Two equal gears turn a robot's wrist drive through a right angle at 1,270 rpm, with up to 70 N·m, in grease. Distances run from the point where their axes cross: each sits on a 30 mm shaft that ends at 52 mm, with a low 8 × 5 mm key, 16 mm long, centred at 63.5 mm, and rests against a shoulder at 75 mm; a smaller gear pair on the same two axes fills the space up to 34 mm. One of the two must also hold a 15 × 35 × 11 mm ball bearing, from 40 to 51 mm, for the smaller pair's shaft; the housing leaves 160 mm clear across, both gears must come off for service, and 300 are needed a year.

Equal gears at a right angle are mitres, so one piece can serve both places; the second simply leaves its bearing seat empty.

I choose module 3 with 32 teeth, 96 mm across the pitch circle. The small pair limits the front face to 36 mm from the crossing point, 2 mm clear of it, which leaves teeth 17 mm wide. At their middle the force is 70 N·m / 42 mm = 1.7 kN, or roughly 100 MPa of bending at the root.

That suits case-hardened 16MnCr5. The blank is turned, the gaps are milled one by one, and flanks, bore and bearing seat are ground after hardening.

The 29.975 mm bore is shrunk on the shaft, with a keyway for safety, in a 46 mm hub. A circlip groove in front of the bearing seat keeps the bearing in. Two M6 threads in the front face take a puller, as a shrunk gear won't come off by hand.

The model, in FreeCAD:

```python
"""Large bevel gear, with z = 0 on its back face; the point where the axes cross lies at z = 75."""

import math
import FreeCAD as App
import Part
from FreeCAD import Vector

LEAD_IN = 0.5
N7 = 0.015
PITCH = {3: 0.5, 4: 0.7, 5: 0.8, 6: 1, 8: 1.25, 10: 1.5, 12: 1.75, 16: 2, 24: 3}
TAP_DRILL = {3: 2.5, 4: 3.3, 5: 4.2, 6: 5, 8: 6.8, 10: 8.5, 12: 10.2, 16: 14, 24: 21}
DRILL_POINT = 118

KEY_WIDTH, KEY_WAY = 8, 2
GEAR_PRESSURE = 20
BACKLASH = 0.08  # of a mesh, half of it off each gear; the flanks are finished after hardening
MITRE_ADDENDUM, MITRE_DEDENDUM, MITRE_RIM = 1, 1.2, 1.6  # in modules
CIRCLIP_GROOVE, CIRCLIP_GROOVE_WIDTH = 37, 1.6  # to DIN 472 in a bore of 35


def polar(radius, angle):
    return radius * math.cos(math.radians(angle)), radius * math.sin(math.radians(angle))


def shrunk(shaft):
    """The ground bore of a keyed gear that is warmed and pushed on its shaft."""
    return round(shaft - shaft / 1500 - 0.005, 3)


def half_section(points):
    """The face through (radius, z) points, to be revolved about Z."""
    return Part.Face(Part.makePolygon([Vector(r, 0, z) for r, z in points + points[:1]]))


def lathed(points):
    return half_section(points).revolve(Vector(0, 0, 0), Vector(0, 0, 1), 360)


def tapped(size, length):
    """What a blind thread takes away, down from z = 0."""
    r, pilot, floor = size / 2, TAP_DRILL[size] / 2, -(length + 3 * PITCH[size])
    tip = floor - pilot / math.tan(math.radians(DRILL_POINT / 2))
    return lathed([(0, 0), (r, 0), (r, -length), (pilot, -length), (pilot, floor), (0, tip)])


def involute(angle):
    return math.tan(angle) - angle


def flank_point(radius, module, teeth, pressure, width):
    """On the involute flank of a gap that lies about the X axis and has that width along the pitch circle."""
    pitch, angle = module * teeth / 2, math.radians(pressure)
    local = math.acos(min(pitch * math.cos(angle) / radius, 1))
    return polar(radius, math.degrees(width / (2 * pitch) - involute(angle) + involute(local)))


def gear_flank(module, teeth, dedendum, addendum):
    """Points from root to tip."""
    root, tip = module * (teeth / 2 - dedendum), module * (teeth / 2 + addendum)
    radii = [root + (tip - root) * share for share in (0, 0.11, 0.3, 0.62, 1)]
    return [flank_point(r, module, teeth, GEAR_PRESSURE, (math.pi * module + BACKLASH) / 2) for r in radii]


ROD_BEARING = 40
ROD_STEP = ROD_BEARING + 11

# A straight bevel gear of 45 degrees; back and front are its faces' distances from the apex.
module, teeth, back, front = 3, 32, 75, 36
bore = shrunk(30)
hub = (46, 19)  # diameter, length
seat = (35 - N7, ROD_STEP - front)  # diameter and depth of a bearing's seat in its front face

apex = Vector(0, 0, back)
top = back - front
pitch = module * teeth / 2


def mitre_heel(x, y, share):
    """A point of the plane that touches the back cone on +X, drawn towards the apex by share."""
    point = Vector(x / math.sqrt(2), y, back - module * teeth + x / math.sqrt(2))
    return apex + (point - apex) * share


def gap_wire(flank, beyond, share):
    """The gap between two teeth, from the points of one flank: arcs through three at a time."""
    end = (flank[-1][0] + beyond, flank[-1][1])
    a = [mitre_heel(x, y, share) for x, y in flank + [end]]
    b = [mitre_heel(x, -y, share) for x, y in flank + [end]]
    return Part.Wire([
        Part.Arc(a[0], a[1], a[2]).toShape(),
        Part.Arc(a[2], a[3], a[4]).toShape(),
        Part.LineSegment(a[4], a[5]).toShape(),
        Part.LineSegment(a[5], b[5]).toShape(),
        Part.LineSegment(b[5], b[4]).toShape(),
        Part.Arc(b[4], b[3], b[2]).toShape(),
        Part.Arc(b[2], b[1], b[0]).toShape(),
        Part.LineSegment(b[0], a[0]).toShape(),
    ])


rim, tip = [(pitch + rise * module / math.sqrt(2), back - pitch + rise * module / math.sqrt(2))
            for rise in (-MITRE_RIM, MITRE_ADDENDUM)]
outer = [
    (hub[0] / 2 - LEAD_IN, 0),
    (hub[0] / 2, LEAD_IN),
    (hub[0] / 2, hub[1]),
    (rim[0] - LEAD_IN, hub[1]),
    (rim[0], hub[1] + LEAD_IN),
    rim,
    tip,
    (tip[0] * front / (back - tip[1]), top),
]
inner = [
    (bore / 2 + LEAD_IN, 0),
    (bore / 2, LEAD_IN),
    (bore / 2, top - seat[1] - LEAD_IN),
    (bore / 2 + LEAD_IN, top - seat[1]),
    (seat[0] / 2, top - seat[1]),
    (seat[0] / 2, top - LEAD_IN),
    (seat[0] / 2 + LEAD_IN, top),
]

# The seam of the turned faces lies in a gap, so that each tooth keeps a whole tip
blank = lathed(outer + inner[::-1]).rotated(Vector(0, 0, 0), Vector(0, 0, 1), 180 / teeth)

flank = gear_flank(module, teeth * math.sqrt(2), MITRE_DEDENDUM, MITRE_ADDENDUM + 0.1)
gap = Part.makeLoft([gap_wire(flank, 1, share) for share in (1.03, 0.55)], True, True)
gaps = [gap.rotated(Vector(0, 0, 0), Vector(0, 0, 1), 360 * (k + 0.5) / teeth) for k in range(teeth)]

keyway = Part.makeBox(bore / 2 + KEY_WAY, KEY_WIDTH, back, Vector(0, -KEY_WIDTH / 2, 0))
circlip_groove = Part.makeCylinder(CIRCLIP_GROOVE / 2, CIRCLIP_GROOVE_WIDTH, Vector(0, 0, back - ROD_BEARING))
puller_threads = [tapped(6, 10).translated(Vector(0, y, top)) for y in (-26, 26)]

piece = blank.cut(gaps)
piece = piece.cut(keyway)
piece = piece.cut([circlip_groove] + puller_threads)

result = piece.removeSplitter()
Part.show(result)
```
